Wanted: a 3.5-inch propeller that turns anticlockwise, seen from above, inside a duct on a hire drone.

It stands on a flat motor face 10 mm across, on a 5 mm shaft with M5 thread that rises 14.7 mm above that face. A flange nut 6.7 mm high and 11.5 mm across clamps it. The motor's top slopes away to 1.7 mm below the face at 14 mm radius. The duct wall is 46.5 mm from the axis, and a bump can push it in by 2 mm.

It gives 9 N at about 33,000 rpm with 0.089 N m of torque; without load the motor can reach 58,000 rpm on a full battery (2300 rpm/V × 25.2 V). Blades will meet grit and twigs and should bend before they shatter. Crews change them on set. 10,000 a year, and spares on top, so each must be cheap.

Tough blades at a low price point to moulded polycarbonate. Three blades spread the 9 N, 3 N each.

The tips reach 44.2 mm, so 0.3 mm remains when the duct is pushed in. From 28 mm radius outward the blade angle falls from 27° to 18°, which holds the pitch near 89 mm: 2π × 28 × tan 27° = 90 mm.

Outboard the blades are about 1.2 mm thick, so that our mould fills them, with a rounded nose and a 0.5 mm trailing edge. Toward the hub they thicken past 3 mm. At 14 mm radius the section is about 19 mm², and the 0.56 g outside it pulls with about 190 N at 33,000 rpm, or 10 MPa. At 58,000 rpm that is 31 MPa; bending by thrust comes on top, so it needs a spin test. The blades rise by 0.3°, so that this pull offsets some of the bending.

The hub is 12 mm across and 6.5 mm high, which leaves thread beyond the nut. Its bore is 5.1 mm.

The model, in CadQuery:

```python
"""Propeller CCW."""

import math
import cadquery as cq

BLADES, HUB_D, HUB_H, HUB_BORE, BLADE_Z, CAMBER, TRAILING_EDGE = 3, 12, 6.5, 5.1, 3, 0.04, 0.5
HUB_DRAFT = 1
CONING = 0.3  # the blades rise so that their pull outward offsets the bending by thrust
AEROFOIL = [(0.02, 0.5), (0.1, 0.87), (0.3, 1), (0.6, 0.98), (0.85, 0.85), (0.95, 0.55), (1, 0)]
BLADE_ROWS = [(3.5, 8.6, 0, 22, 3.9), (8, 9, 0, 32, 3), (14, 11.5, 0, 36, 1.9), (21, 14.5, 0, 32, 1.3), (28, 16, 0, 27, 1.2),
              (34, 15.7, -0.1, 23, 1.2), (39, 13.5, -0.4, 20, 1.2), (42, 10.5, -0.7, 19, 1.2), (44, 5.5, -1.2, 18, 1.1)]


def polar(radius, angle, centre=(0, 0)):
    return (centre[0] + radius * math.cos(math.radians(angle)), centre[1] + radius * math.sin(math.radians(angle)))


def blade_chord(row, hand):
    """Trailing edge, middle and leading edge of a blade section's camber line."""
    r, chord, sweep, angle, _ = row
    (dy, dz), rise = polar(chord / 2, angle), r * math.tan(math.radians(CONING))
    return [cq.Vector(r, hand * (sweep + k * dy), BLADE_Z + rise + k * dz + (k == 0) * CAMBER * chord) for k in (-1, 0, 1)]


def blade_section(row, hand):
    """A round nose and a thin tail, on a parabolic camber line."""
    trail, middle, lead = blade_chord(row, hand)
    upright = cq.Vector(0, 0, 0.5 / math.cos(math.radians(row[3])))
    camber = lambda s: lead + (trail - lead) * s + (middle - (lead + trail) * 0.5) * (4 * s * (1 - s))
    face = lambda side: [camber(s) + upright * (side * (share * row[4] + (1 - share) * s * TRAILING_EDGE)) for s, share in AEROFOIL]
    back, belly = face(1), face(-1)
    steps = [math.sqrt(s) for s, _ in AEROFOIL]
    skin = cq.Edge.makeSpline([*back[::-1], lead, *belly], parameters=[*(-s for s in steps[::-1]), 0, *steps])
    return cq.Wire.assembleEdges([skin, cq.Edge.makeLine(belly[-1], back[-1])])


hand = 1

blade = cq.Workplane(obj=cq.Solid.makeLoft([blade_section(row, hand) for row in BLADE_ROWS]))

# the hub is widest at the parting, at the height of the blades
lean = math.tan(math.radians(HUB_DRAFT))
part = (
    cq.Workplane("XZ")
    .polyline([
        (HUB_BORE / 2, 0),
        (HUB_D / 2 - BLADE_Z * lean, 0),
        (HUB_D / 2, BLADE_Z),
        (HUB_D / 2 - (HUB_H - BLADE_Z) * lean, HUB_H),
        (HUB_BORE / 2, HUB_H),
    ])
    .close()
    .revolve(360, (0, 0, 0), (0, 1, 0))
)
for i in range(BLADES):
    part = part.union(blade.rotate((0, 0, 0), (0, 0, 1), i * 360 / BLADES))

result = part
```
